A driverless vehicle's laser scanner stands on the frame, inside a slot in the removable hood. The slot's floor has an open bay so that the hood can lift straight up past the scanner. This part closes the bay while the hood is on.

- The bay is 76 mm wide and reaches 57 mm out from the frame's 6 mm steel end plate. Its outer corners are R4.
- The hood's floor is 1.5 mm sheet with its top 80 mm above the ground; the surface should run on level.
- The scanner's underside is 86 mm above the ground.
- The part stays with the frame when the hood goes, and must not catch the hood on its way up or down.
- No load beyond a knock from a hand or a cleaning brush. Indoor use, painted surroundings.
- 120 a year.

Since the part stays behind when the hood lifts, it belongs to the end plate. I weld it there and paint it with the frame, which needs no screws under the scanner.

A flat piece of 2 mm S235, laser cut, is enough for a 56 mm overhang that carries nothing. It is 74 mm wide, so it keeps 1 mm from the bay on both sides and at the tip. The outer corners are R3 inside the bay's R4, which holds the same gap round the bend.

Its top lies level with the hood's floor at 80 mm. That leaves 6 mm under the scanner.

The model, in build123d:

```python
"""Slot tongue. Welded to the end plate, it fills the bay in the slot's floor.

x = 0 is the end plate's outer face; z = 0 is the tongue's underside, 78 above the ground.
"""

from build123d import *

SEAM = 1
SLOT_X = 1089
SLOT_WALL_T = 2
BAY_HALF, BAY_X, BAY_R, TONGUE_T = 38, 1144, 4, 2  # the hood lifts off past the scanner by this bay in the slot's floor, wall and roof
END_PLATE_T = 6
FRAME_X = SLOT_X - SLOT_WALL_T - END_PLATE_T

with BuildPart() as tongue:
    with BuildSketch() as outline:
        Rectangle(BAY_X - SEAM - FRAME_X - END_PLATE_T, 2 * (BAY_HALF - SEAM), align=(Align.MIN, Align.CENTER))
        fillet(outline.vertices().group_by(Axis.X)[-1], BAY_R - SEAM)
    extrude(amount=TONGUE_T)

result = tongue.part
```
